- One of two upright side plates between which a robot's upper arm swings; this one also carries the shoulder drive.
- Datum: shoulder axis, x forward, z up; depths from the inner face.
- Arm bearing: outer ring Ø62 × 6, standing 1.5 mm out of the inner face.
- Gear's fixed ring: Ø60, depth 6 to 11, coaxial with the bearing.
- Motor adapter: 58 mm square, seated at depth 9.5, four M4 on a 47.14 mm square. Torque up to 50 N m.
- Floor: 9 thick, underside at z −54, x −147.5 to 14; its edge is notched 10.5 deep from x −35 to 1, where the home switch hangs. M4 at x 6.5, −43, −92.5, −142 and Ø4 dowels, 5 mm proud, at x −52, −132; all z −49.5.
- Home switch on the inner face: two M2, 9.5 apart, about (−17, −45.4), sliding 7.5 mm along x.
- Motor lead Ø5, with bare contacts, passes at (−35, −39.5).
- Indoors; 200 a year.

The gear runs well only if its fixed ring and the arm's bearing share one axis. I therefore bore both seats in line, from the inside, in a plate milled from aluminium. The adapter's seat fixes its thickness at 9.5 mm.

The bearing's seat is 4.5 deep and 0.01 mm under size, so it grips the ring. Behind it the bore drops to Ø60 for the gear, which leaves a 1 mm shoulder for the bearing to stop against. From that seat to the edge of the plate's head about 4 mm of metal remains. The thinnest wall is elsewhere: the core holes of the motor's screws run right through, 0.7 mm from the seat, and only 0.3 mm is left at its lead-in and beside the last of the threads. I therefore finish both seats, in one clamping, only after those holes are drilled and tapped.

The motor's four screws also hold the adapter. At 33.3 mm from the axis, 50 N m puts 375 N on each M4.

Below, four sunk M4 screws clamp the plate to the floor's edge, and two reamed holes slide over its dowels, so the bearing's position does not depend on screw play. The switch hangs from one long sunk slot, which gives its adjustment. The lead's hole is Ø9.

CAD program (build123d, mm):

```python
"""Far cheek. The origin is on the shoulder's axis, midway between the two cheeks: the inner face lies at y = 53.5, and depths run from there toward +y."""

import math
from functools import cache
from typing import NamedTuple
from build123d import *

SHOULDER_X, SHOULDER_Z = 72, 210  # J2 from the foot of J1
UPPER_TILT = -1
EDGE = 0.4  # broken edges and lead-ins
PRESS = 0.01
PITCH = {2: 0.4, 2.5: 0.45, 3: 0.5, 4: 0.7, 6: 1.0}  # ISO coarse
CLEARANCE = {2: 2.4, 2.5: 2.9, 3: 3.4, 4: 4.5, 6: 6.6}
HEAD = {2: 3.8, 2.5: 4.5, 3: 5.5, 4: 7}  # ISO 4762
KEY = {2: 1.5, 2.5: 2, 3: 2.5, 4: 3}
COUNTERBORE = {2.5: 4.9, 3: 6.2, 4: 7.6}
SINK = {2.5: 2.7, 3: 3.3, 4: 4.3}
SLOT_W, SWITCH_SLOT_W = 6.2, 2.6  # sunk slots: room for the head, and for an M2 shank
PIN_PLAY, PIN_ROOM, REAM_STOCK = 0.02, 0.5, 0.2  # of a dowel in the piece that slides onto it; room beyond a dowel's tip, and beyond a reamer's; what the drill leaves on the diameter
LEVER_T = 0.3
TAG_PLACES = (-0.4, 0.04, 0.4)
LEVER_PRESSED = 3.5


class Bearing(NamedTuple):
    bore: float
    od: float
    width: float
    flange: float = 0
    flange_t: float = 0

    @property
    def inner_od(self):
        return self.bore + 0.32 * (self.od - self.bore)


class Gear(NamedTuple):
    """A strain wave set: spline, its bolt circle, the cup's length, its boss with screws and dowels, and the wave generator's hub."""
    od: float
    width: float
    pcd: float
    holes: int
    teeth_d: float
    cup: float
    boss: float
    boss_t: float
    boss_pcd: float
    boss_holes: int
    pin_pcd: float
    hub: float
    hub_l: float
    bore: float
    ratio: int


class LeadPlug(NamedTuple):
    """A six-way plug of a motor's lead, and how far its socket stands out of the motor."""
    pitch: float
    width: float
    thick: float
    length: float
    shroud: float = 0


class Motor(NamedTuple):
    """A stepper: frame, length with any gearhead, end caps, hole square, pilot, shaft, its plug with the side that it is on, and any thread in the shaft's end."""
    side: float
    length: float
    front: float
    rear: float
    corner: float
    holes: float
    pilot: float
    pilot_h: float
    shaft: float
    shaft_l: float
    plug: LeadPlug
    plug_turn: float
    end_thread: float = 0


class Switch(NamedTuple):
    """A microswitch: its case, its holes, and its lever's hinge, length and roller."""
    length: float
    height: float
    thick: float
    below: float
    holes: float
    hinge: tuple
    reach: float
    rise: float = 0
    roller: float = LEVER_T

    @property
    def tip(self):
        """Where the lever is touched once it is pressed home, from between the holes."""
        return Vector(self.reach, self.rise).rotate(Axis.Z, LEVER_PRESSED) + self.hinge + (0, self.roller / 2)

    @property
    def tags(self):
        return [share * self.length for share in TAG_PLACES]


OUTPUT_BEARING = Bearing(50, 62, 6)  # in the far cheek, round the shoulder's flexspline
SHOULDER_GEAR = Gear(60, 5, 54, 8, 43.2, 7.5, 27, 2, 19, 8, 21.5, 14, 2.7, 8, 100)  # size 17, short cup
LARGE_PLUG = LeadPlug(2.5, 17.3, 5.7, 7.5)
MAIN_MOTOR = Motor(56.4, 56, 5, 12, 2.5, 47.14, 38.1, 1.6, 8, 21, LARGE_PLUG, -90)  # NEMA 23, of the waist
SHOULDER_MOTOR = MAIN_MOTOR._replace(length=45, shaft_l=7.5, end_thread=3)  # NEMA 23
LEVER_SWITCH = Switch(19.8, 10.2, 6.4, 2.9, 9.5, (-8.6, 7.6), 16)
ROLLER_SWITCH = LEVER_SWITCH._replace(rise=3.4, roller=4.8)
CHEEK_Y, CHEEK_T = 63, 9.5
CHEEK_IN = CHEEK_Y - CHEEK_T
FLOOR_Z, FLOOR_T, FLOOR_FRONT, FLOOR_BACK = -54, 9, 14, -147.5
CHEEK_HEAD, CHEEK_BROW, CHEEK_CHIN, CHEEK_STEP_Z, CHEEK_STEP = 35, 18, -17, 9, (-66, -101)
CHEEK_SCREW_X, CHEEK_SCREW_PITCH = 6.5, 49.5
LEAD_HOLE, LEAD_HOLE_D = (-35, -39.5), 9
CHEEK_PIN_X = (-52, -132)  # dowels that put both cheeks' bearing seats in line
SHOULDER_SWITCH_X = -17
SHOULDER_SLOT_L = 17
OUTPUT_BEARING_Y = 52  # it stands a little out of the cheek, and the cup's foot is level with it
SHOULDER_ADAPTER_T = 6.5
SHOULDER_MOTOR_Y = CHEEK_Y + SHOULDER_ADAPTER_T
UPPER_END = 35
UPPER_NOSE = 25
UPPER_HEEL = -22
SHOULDER = Pos(SHOULDER_X, 0, SHOULDER_Z)
UP = (0, 0, 1)
NEAR = (0, -1, 0)
FAR = (0, 1, 0)
FRONT = (1, 0, 0)
SIDES = (-1, 1)
HANG = (Align.CENTER, Align.CENTER, Align.MAX)


def at(x, y, z, way=UP):
    """A place whose own z points the given way."""
    return Location(Plane((x, y, z), x_dir=FAR if way[0] else FRONT, z_dir=way))


def outside(x, y, z, side):
    """A place on the near (-1) or far (1) side of a link, facing outward."""
    return at(x, side * y, z, (0, side, 0))


def square_of(place, pitch):
    return [place * Pos(u * pitch / 2, v * pitch / 2, 0) for u in SIDES for v in SIDES]


def polar(radius, degrees):
    return radius * math.cos(math.radians(degrees)), radius * math.sin(math.radians(degrees))


def tangent(point, radius, turn):
    """Where a line from the point touches a circle about the origin, going round it the way of turn."""
    return polar(radius, math.degrees(math.atan2(point[1], point[0]) + turn * math.acos(radius / math.hypot(*point))))


def turned(axis, *corners):
    """Revolves a section about X, Y or Z. A corner is (diameter, place along the axis), with its chamfer if it has one."""
    spots, points = [Vector(c[0] / 2, c[1]) for c in corners], []
    for k, (spot, corner) in enumerate(zip(spots, corners)):
        neighbours = spots[k - 1], spots[(k + 1) % len(spots)]
        points += [spot + (other - spot).normalized() * corner[2] for other in neighbours] if len(corner) > 2 else [spot]
    with BuildSketch({"X": Plane.YX, "Y": Plane.XY, "Z": Plane.XZ}[axis]) as section:
        Polygon(*points, align=None)
    revolve(section.sketch, getattr(Axis, axis))


def drill(places, d, depth):
    with Locations(*places):
        Cylinder(d / 2, depth, align=HANG, mode=Mode.SUBTRACT)


def seat(place, d, depth):
    """A bore for a bearing or a pilot, with its lead-in."""
    drill([place], d, depth)
    with Locations(place):
        Cone(d / 2, d / 2 + EDGE, EDGE, align=HANG, mode=Mode.SUBTRACT)


def tap(places, d, depth):
    """A blind thread; its core hole goes two pitches further."""
    drill(places, d, depth)
    drill(places, d - PITCH[d], depth + 2 * PITCH[d])


def ream(places, d, depth):
    """A blind reamed hole; the drill goes a little further."""
    drill(places, d, depth)
    drill(places, round(d - REAM_STOCK, 1), depth + PIN_ROOM)


def sunk_slot(place, length, width, thick):
    """A slot for a screw that slides, with room for its head."""
    for across, depth in ((SLOT_W, SINK[3]), (width, thick)):
        with BuildSketch(Plane(place)) as slot:
            SlotCenterToCenter(length, across)
        extrude(slot.sketch, -depth, mode=Mode.SUBTRACT)


def side_plate(outline, side, y, thick):
    """Extrudes an outline, drawn on XZ, to a plate whose outer face lies at y on that side, and breaks that face's edges."""
    plate = extrude(Pos(0, side * y, 0) * outline, thick, dir=(0, -side, 0))
    chamfer(plate.faces().sort_by(Axis.Y)[-(side > 0)].edges(), EDGE)


class Fasteners:
    """Copies of one size that go in together, each at its seat in a link's frame."""

    def __init__(self, piece, d, length, body, frame, seats):
        self.piece, self.d, self.length, self.body, self.frame, self.seats = piece, d, length, body, frame, seats
        first = sum(len(s.seats) for s in self.sets if s.piece == piece)
        self.names = [f"{piece}-{first + k + 1}" for k in range(len(seats))]
        self.sets.append(self)

    def places(self, frame=None, lift=0):
        shift = frame.inverse() * self.frame if frame is not None else Location()
        return [shift * s * Pos(0, 0, lift) for s in self.seats]


class Screws(Fasteners):
    """A set of socket cap screws; it also cuts their holes in the piece being built."""
    sets, kind, standard = [], "Screw", "ISO4762"

    def __init__(self, d, length, body, frame, seats):
        super().__init__(f"{self.kind} M{d}x{length}", d, length, body, frame, seats)

    def make(self):
        return make_screw(self.d, self.length)

    def clear(self, frame=None):
        drill(self.places(frame), CLEARANCE[self.d], self.length + self.d)

    def sunk(self, frame=None, d=None):
        self.clear(frame)
        drill(self.places(frame, 3 * self.d), d or COUNTERBORE[self.d], 3 * self.d)

    def tapped(self, frame=None):
        tap(self.places(frame), self.d, self.length + 1.5 * PITCH[self.d])

    def tapped_through(self, frame=None):
        drill(self.places(frame), self.d, self.length + self.d)

    @classmethod
    def copies(cls, d, length):
        return [s.frame * place * s.make() for s in cls.sets if (s.kind, s.d, s.length) == (cls.kind, d, length) for place in s.seats]


class Pins(Fasteners):
    """A set of dowels, pressed that deep into their host, on whose face the seats lie; it also cuts their holes in the piece being built."""
    sets = []

    def __init__(self, d, length, depth, host, body, frame, seats):
        super().__init__(f"Dowel {d}x{length}", d, length, body, frame, seats)
        self.depth, self.host, self.out = depth, host, length - depth

    def pressed(self, frame=None):
        ream(self.places(frame), self.d - PRESS, self.depth)

    def sliding(self, frame=None):
        ream(turned_over(self.places(frame)), self.d + PIN_PLAY, self.out + PIN_ROOM)

    @staticmethod
    def copies(d, length):
        return [s.frame * place * make_dowel(d, length) for s in Pins.sets if (s.d, s.length) == (d, length) for place in s.places(lift=-s.depth)]


HEEL_NORMAL = Vector(tangent((UPPER_HEEL, -UPPER_END), UPPER_NOSE, 1)).normalized().rotate(Axis.Z, -UPPER_TILT)
SHOULDER_ROLLER_Z = (UPPER_NOSE + ROLLER_SWITCH.roller / 2 - (SHOULDER_SWITCH_X + ROLLER_SWITCH.tip.X) * HEEL_NORMAL.X) / HEEL_NORMAL.Y
SHOULDER_SWITCH_Z = round(SHOULDER_ROLLER_Z + ROLLER_SWITCH.roller / 2 - ROLLER_SWITCH.tip.Y, 2)


def turned_over(places):
    return [place * Rot(180, 0, 0) for place in places]


CHEEK_SCREWS = {side: Screws(4, 16, "shoulder", SHOULDER, [outside(CHEEK_SCREW_X - k * CHEEK_SCREW_PITCH, CHEEK_Y - SINK[4], FLOOR_Z + FLOOR_T / 2, side) for k in range(4)]) for side in SIDES}
SHOULDER_MOTOR_SCREWS = Screws(4, 16, "shoulder", SHOULDER, square_of(outside(0, SHOULDER_MOTOR_Y + SHOULDER_MOTOR.front, 0, 1), SHOULDER_MOTOR.holes))
CHEEK_PINS = {side: Pins(4, 12, 7, "Shoulder floor", "shoulder", SHOULDER, [outside(x, CHEEK_IN, FLOOR_Z + FLOOR_T / 2, side) for x in CHEEK_PIN_X]) for side in SIDES}


def cheek_outline():
    with BuildSketch(Plane.XZ) as outline:
        with BuildLine():
            Polyline((CHEEK_BROW, CHEEK_HEAD), (-CHEEK_BROW, CHEEK_HEAD), (CHEEK_STEP[0], CHEEK_STEP_Z), (CHEEK_STEP[1], CHEEK_STEP_Z), (FLOOR_BACK, CHEEK_CHIN),
                     (FLOOR_BACK, FLOOR_Z), (FLOOR_FRONT, FLOOR_Z), (CHEEK_HEAD, CHEEK_CHIN), (CHEEK_HEAD, CHEEK_BROW))
            RadiusArc((CHEEK_HEAD, CHEEK_BROW), (CHEEK_BROW, CHEEK_HEAD), -math.hypot(CHEEK_HEAD, CHEEK_BROW))
        make_face()
    return outline.sketch


@cache
def make_screw(d, length):
    with BuildPart() as screw:
        turned("Z", (0, -length), (d, -length, 0.12 * d), (d, 0), (HEAD[d], 0), (HEAD[d], d, 0.1 * d), (0, d))
        with BuildSketch(Plane.XY.offset(d)):
            RegularPolygon(KEY[d] / 2, 6, major_radius=False)
        extrude(amount=-0.55 * d, mode=Mode.SUBTRACT)
    return screw.part


@cache
def make_dowel(d, length):
    with BuildPart() as pin:
        turned("Z", (0, 0), (d, 0, 0.1 * d), (d, length, 0.1 * d), (0, length))
    return pin.part


with BuildPart() as cheek:
    side_plate(cheek_outline(), 1, CHEEK_Y, CHEEK_T)
    seat(at(0, CHEEK_IN, 0, NEAR), OUTPUT_BEARING.od - PRESS, OUTPUT_BEARING_Y + OUTPUT_BEARING.width - CHEEK_IN)
    seat(outside(0, CHEEK_Y, 0, 1), SHOULDER_GEAR.od, CHEEK_T)
    seat(outside(LEAD_HOLE[0], CHEEK_Y, LEAD_HOLE[1], 1), LEAD_HOLE_D, CHEEK_T)
    sunk_slot(outside(SHOULDER_SWITCH_X, CHEEK_Y, SHOULDER_SWITCH_Z, 1), SHOULDER_SLOT_L, SWITCH_SLOT_W, CHEEK_T)
    CHEEK_SCREWS[1].sunk()
    CHEEK_PINS[1].sliding()
    SHOULDER_MOTOR_SCREWS.tapped()
    drill(SHOULDER_MOTOR_SCREWS.places(), 4 - PITCH[4], CHEEK_Y)  # the core holes go through

result = cheek.part
```
